Two parallel cross tubes carry a float on each side of a seaplane drone. One diagonal brace a side keeps them from racking.

- It joins two level seats, one on a collar on each cross tube. Their M5 screws are 215 mm apart along the tubes and 68 mm across them.
- Each screw stands 25 mm from its cross tube's axis. The seat is flat from 13.9 mm to 30 mm from that axis; nearer in, the collar rises. Along the tube the seat is 12 mm wide, with the screw in its middle.
- Axial load is up to 1,030 N, push or pull, from a 200 N blow on the float.
- It stands in salt spray and in the airstream.
- 40 a year.

The screws lie √(215² + 68²) = 225.5 mm apart. A 12 × 1 mm tube of 6061 over that length buckles at about 7 kN, more than six times the load, and is light.

Rather than add end fittings, I press both ends flat while the tube is annealed and soft, pierce them, and afterwards solution-treat, quench and age it to T6. Each flat is 2 mm thick, about 18 mm wide and 22 mm long. Beside the 5.5 mm hole some 25 mm² of metal remains, so 1,030 N gives 41 MPa.

The tube ends only 7 mm past each hole. Because it lies askew, its corner then comes to 14.2 mm from the cross tube's axis, just clear of the rising collar. The round part starts about 29 mm from the hole, well past the seat's edge. The strut is painted, since an anodising bath would stay inside it. Salt water would creep in the same way, through the slits at the pressed ends and in the holes, and eat the bare bore. So I have thin epoxy run into these slits after the ageing, whose heat also dries out the quench water. It cures at room temperature, so that warm air from the bore doesn't blow through it, and then the strut is painted. The epoxy is wiped flush at the ends and in the holes: the corner has only 0.3 mm to the rising collar, and the M5 screws must still pass.

The part in CadQuery (millimetres):

```python
"""Strut. A tube with both ends pressed flat."""

import math
import cadquery as cq

BEAM_Y = (0, 118)
COLLAR_LUG = 25
COLLAR_X = (138, 353)  # on the front and the rear tube
STRUT_D, STRUT_WALL, STRUT_FLAT, STRUT_END = 12, 1, 22, 7
CLEAR = {2: 2.4, 2.2: 2.6, 2.9: 3.3, 3: 3.4, 4: 4.5, 5: 5.5, 6: 6.6}
STRUT_ENDS = [(COLLAR_X[0], BEAM_Y[0] + COLLAR_LUG), (COLLAR_X[1], BEAM_Y[1] - COLLAR_LUG)]
STRUT_PITCH = math.dist(*STRUT_ENDS)

length, flat_w, blend = STRUT_PITCH + 2 * STRUT_END, math.pi * (STRUT_D - STRUT_WALL) / 2 + STRUT_WALL, 1.2 * STRUT_D


def shape(wall):
    w, h = STRUT_D + 0.02 - 2 * wall, STRUT_D - 2 * wall
    flat_h = 2 * STRUT_WALL + 0.02 * bool(wall) - 2 * wall
    return (
        cq.Workplane("YZ")
        .slot2D(w, h)
        .workplane(offset=length / 2 - STRUT_FLAT - blend)
        .slot2D(w, h)
        .workplane(offset=blend)
        .slot2D(flat_w - 2 * wall, flat_h)
        .loft(ruled=True)
    )


# pressed shut; its slits are sealed with epoxy before painting
flat = (
    cq.Workplane("YZ", origin=(length / 2 - STRUT_FLAT, 0, 0))
    .slot2D(flat_w, 2 * STRUT_WALL)
    .extrude(STRUT_FLAT)
)
hole = (
    cq.Workplane("XY")
    .center(STRUT_PITCH / 2, 0)
    .circle(CLEAR[5] / 2)
    .extrude(STRUT_D, both=True)
)
strut = (
    shape(0)
    .cut(shape(STRUT_WALL))
    .union(flat)
    .cut(hole)
    .mirror("YZ", union=True)
)

result = strut
```
